- Holds a track roller at a fixed distance under the carriage plate of a cutting machine. This is the fixed side, with no adjustment.
- Above: a 12 mm plate with a reamed 17 mm hole. A nut on the plate's top pulls the stack together and must bear on the plate.
- Below: the roller's inner ring, 12 bore, 17.7 outside, 15.9 wide. Its middle lies 29.45 under the plate. The seal beside the ring is set back 0.5, and the outer ring turns.
- A 12 mm axle runs through everything.
- Load: 1 kN along the axle, acting 20.65 to one side of it.
- 600 a year.

The roller's height fixes the length: 29.45 less half of 15.9 leaves 21.5 mm between plate and ring. I turn the bush from 22 mm hexagon bar in free-cutting steel, with spigot and bore in one chucking so that they run true to each other.

The spigot is 16.95 across, a close slide in the 17 mm hole, and 11 long. That is 1 mm short of the plate's top, so the nut clamps the plate. The bore is reamed to 12 right through.

At the roller end a 20 mm nose, 2 mm long, covers the whole inner ring and holds the hexagon away from the turning parts. It overlaps the seal slightly, but the seal is set back 0.5, so they don't touch. The offset load tries to tilt the stack with 1000 x 20.65 = 21 N m. The joint at the ring is the narrowest, a face 12 inside and 17.7 outside. It stays shut all round as long as the clamping force, times (17.7² + 12²) / (8 x 17.7) = 3.23 mm, outweighs that moment. This takes about 6.4 kN, plus the 1 kN itself where it pulls: 7.4 kN, or 88 MPa in the thread's 84.3 mm². An M12 axle gives that easily.

CAD program (CadQuery, mm):

```python
"""Rail bush."""

import math
import cadquery as cq

Y_ROLLER = dict(bore=12, bush_af=22, bush_l=21.5, nose=20, seat=17)
BUSH_SPIGOT = 11
BUSH_FIT = 0.05

roller = Y_ROLLER
throw = 0

# The hexagon, with the spigot above it and the nose that bears on the roller's inner ring below.
result = (
    cq.Workplane("XY")
    .polygon(6, roller["bush_af"] / math.cos(math.radians(30)))
    .extrude(2 - roller["bush_l"])
    .faces(">Z").workplane()
    .circle((roller["seat"] - BUSH_FIT) / 2)
    .extrude(BUSH_SPIGOT)
    .faces(">Z").edges().chamfer(0.4)
    .faces("<Z").workplane()
    .circle(roller["nose"] / 2)
    .extrude(2)
    # axle bore
    .faces(">Z").workplane()
    .center(throw, 0)
    .hole(roller["bore"])
)
```
